Two sealing jaws at up to 240 °C and a toothed knife work in front of a machine's front panel. A removable cover must keep hands away from the front and sides.

Datum: x forward from the panel, y from the bag's centre line, z from the floor.

- Moving parts sweep to y ±115 and x 137, between z 300 and 361. Leads loop in front of them.
- Film comes down from above at x 20 to 106; finished bags drop out below.
- A fill pipe, 20 in diameter, hangs at x 67, y 0, down to z 385. The cover must come off without removing it.
- The panel is 1.2 thick, with slots 3 wide at y ±119.4, z 302 to 337 and 370 to 405, and pilots for 4.2 tapping screws at y ±108, z 282.
- Room: y ±150, z 240 to 420.
- Removal must need a tool. 300 a year.

Hooks carry the cover and screws only lock it, so one person can lift it off. Four hooks drop 10 behind the panel. Raised 10.5, they clear the slots and the cover draws straight forward. Two tabs at the bottom take the locking screws.

It is a folded box of 1.2 mm 304, which stands the heat and wiping: 182 deep, 240 wide, 116 high. Its side walls pass the moving parts by under 4 mm, and about 44 stays free in front for the leads. Tabs on the side walls fold behind the front and are held by four small screws, so nothing is welded.

The pipe's tip hangs about 5 below the top sheet. The top is therefore cut open toward the panel, 180 wide and 134 deep with a narrower bay in front, and the cover slides past the pipe. This is also its weak spot: a hand can still reach the jaws from above, and from below. The moving parts begin about 30 under the top opening and 25 above the lower edge, so this cover alone doesn't make the machine safe to run. An outer enclosure round the film's way in and the bags' way out is therefore asked of the machine's designer: y ±150 and 300 deep inside, from z 70 to 700, with no gap over 8 and a bin for the bags inside it. That leaves 30 on each side of the cover, which still lifts off and comes out through a door as wide as the enclosure. The door's switch stops the jaws; their motor has no brake, so the switch also locks the door until they stand still. Stopped jaws still burn, so the door also needs a hot-surface warning that tells the user to let them cool before reaching near them. The machine must not run until the enclosure, the bin, the door switch and the warning are fitted. The model below is the cover alone.

CAD program (CadQuery, mm):

```python
"""Jaw guard. A folded box, open below and behind, that hooks into slots of the panel.

x and y are the brief's; z = 0 is the top of the box, 391 above the floor.
"""

from math import sqrt
import cadquery as cq

NEAR, FAR = -1, 1  # the -y side and the +y side
SIDES = (NEAR, FAR)
CLEAR = {3: 3.4, 4: 4.5, 5: 5.5, 6: 6.6, 8: 9, 10: 11}
SKIN_CLEAR = 5
SKIN = 1.2
GUARD_L, GUARD_W, GUARD_Z = 182, 240, (275, 391)
GUARD_HOOK_ZS, GUARD_SCREW_ZS, GUARD_SCREW_Y = (302, 370), (295, 376), 111
GUARD_LIP_X, GUARD_LIP_H = (58, 128), 4
GUARD_LOCK_Y, GUARD_LOCK_H, GUARD_HOOK_GAP = 108, 14, SKIN + 0.3


def flange(plane, corner, inward, way, leg, t, length):
    """A square bend of inner radius t along an outer corner line, and its leg; inward and way are signs on the plane's axes."""

    def at(a, b):
        return inward * a, way * b

    outer, inner = 2 * t - 2 * t * sqrt(0.5), 2 * t - t * sqrt(0.5)
    return (
        cq.Workplane(plane, origin=corner)
        .moveTo(*at(2 * t, 0))
        .threePointArc(at(outer, outer), at(0, 2 * t))
        .lineTo(*at(0, leg))
        .lineTo(*at(t, leg))
        .lineTo(*at(t, 2 * t))
        .threePointArc(at(inner, inner), at(2 * t, t))
        .close()
        .extrude(length)
    )


bend, half, height = 2 * SKIN, GUARD_W / 2, GUARD_Z[1] - GUARD_Z[0]
tab_x = GUARD_L - SKIN - 0.1

# top
opening = [(-30, 90), (134, 90), (134, 21), (166, 21)]
cutout = (
    cq.Workplane("XY", origin=(0, 0, -SKIN))
    .polyline(opening + [(x, -y) for x, y in reversed(opening)])
    .close()
    .extrude(SKIN)
    .edges("|Z")
    .fillet(15)
)
top = (
    cq.Workplane("XY", origin=(0, 0, -SKIN))
    .box(GUARD_L - bend, GUARD_W - 2 * bend, SKIN, centered=(False, True, False))
    .cut(cutout)
)

# front, its leg wider than its bend
front = flange("XZ", (GUARD_L, half - bend, 0), -1, -1, height, SKIN, GUARD_W - 2 * bend).union(
    cq.Workplane("XY", origin=(GUARD_L - SKIN, 0, -height))
    .box(SKIN, GUARD_W - 2 * bend + 4, height - bend, centered=(False, True, False))
)

# one side, with its tab behind the front
side = flange("YZ", (0, half, 0), -1, -1, height, SKIN, tab_x - bend)
side = side.union(flange("XY", (tab_x, half, -height), -1, -1, 16, SKIN, height - 5))
lip = (
    cq.Workplane("XZ", origin=(sum(GUARD_LIP_X) / 2, half, -height))
    .rect(GUARD_LIP_X[1] - GUARD_LIP_X[0], 2 * GUARD_LIP_H)
    .extrude(SKIN)
    .edges("|Y")
    .fillet(3)
)
notch = cq.Workplane("XY", origin=(0, half - SKIN, -height)).box(bend, SKIN, GUARD_LOCK_H + 2, centered=False)
side = side.union(lip).cut(notch)

lock = flange("XY", (0, half, -height), 1, -1, 19, SKIN, GUARD_LOCK_H)  # takes the locking screw
lock_hole = (
    cq.Workplane("YZ", origin=(0, GUARD_LOCK_Y, GUARD_LOCK_H / 2 - height))
    .circle(SKIN_CLEAR / 2)
    .extrude(SKIN)
)
side = side.union(lock.cut(lock_hole))

hook = [(0, 0), (0, 16), (-8, 16), (-8, -10), (-2.5, -10), (-GUARD_HOOK_GAP, -3), (-GUARD_HOOK_GAP, 0)]
for z in GUARD_HOOK_ZS:
    side = side.union(
        cq.Workplane("XZ", origin=(0, half, z - GUARD_Z[1])).polyline(hook).close().extrude(SKIN)
    )

guard = top.union(front).union(side).union(side.mirror("XZ"))

screws = [(s * GUARD_SCREW_Y, z - GUARD_Z[1]) for s in SIDES for z in GUARD_SCREW_ZS]
for d, depth in ((2.3, 3 * SKIN), (CLEAR[3], SKIN)):
    guard = guard.cut(
        cq.Workplane("YZ", origin=(GUARD_L, 0, 0)).pushPoints(screws).circle(d / 2).extrude(-depth)
    )

result = guard
```
